- Guides the lower end of a pump shaft sideways, with nothing but the pumped water to lubricate it. Thrust is taken elsewhere.
- Journal: silicon carbide, 22.92 mm across and 15 mm long, at 2,920 rpm. It slides at π × 0.0229 × 48.7 = 3.5 m/s.
- Holder, with heights from the bush's lower end: a stainless cup of 29.15 mm bore, with a lip at 10.2 mm that is open to 24.5 mm across.
- From below, two opposite keys of the carrying plate, 5 mm wide and 1 mm thick, reach in to 12.3 mm from the axis. The bush stands on them and must not turn.
- Clean water from cold to 90 °C; years of continuous running.
- 6,000 a year.

Water is a thin lubricant, so the surfaces will touch at every start. Silicon carbide running on silicon carbide stands that for years. It is pressed to shape, fired, and ground only in the bore and on the outside.

The 23 mm bore gives the journal 0.08 mm of play. Two half-round grooves, 0.8 mm deep, run the full length of the bore and let water flush it.

The outside is 29 mm, loose in its cup. Between 20 and 90 °C the steel grows about 0.026 mm more than the ceramic (29 × 70 × 13 millionths), so a light press fit could come loose. Notches in the lower end, 5.2 mm wide and 1 mm deep, take the keys and stop rotation instead. They are open and shallow, so they can be pressed in before firing.

A length of 10 mm leaves 0.2 mm under the lip. The round rims have a 0.7 mm chamfer, since sharp ceramic edges chip.

CAD program (OpenSCAD, mm):

```openscad
// Bearing bush.

$fn = 96;

SHEET = 1;
JOURNAL_D = 23;
BUSH_D = 29;
BUSH_L = 10;
BUSH_KEY_W = 5;
FLUSH_GROOVE_D = 1.6;
BUSH_EDGE = 0.7;

module tube(outer, bore, length, edge) {
    ro = outer / 2;
    ri = bore / 2;
    rotate_extrude()
        polygon([
            [ri + edge, 0],
            [ro - edge, 0],
            [ro, edge],
            [ro, length - edge],
            [ro - edge, length],
            [ri + edge, length],
            [ri, length - edge],
            [ri, edge]
        ]);
}

// Two notches for the plate's keys, and two grooves that flush the bore.
module bush_grooves() {
    cube([2 * BUSH_D, BUSH_KEY_W + 0.2, 2 * SHEET], center = true);
    for (a = [90, 270])
        rotate([0, 0, a])
            translate([JOURNAL_D / 2, 0, 0])
                cylinder(d = FLUSH_GROOVE_D, h = 3 * BUSH_L, center = true);
}

difference() {
    tube(BUSH_D, JOURNAL_D, BUSH_L, BUSH_EDGE);
    bush_grooves();
}
```
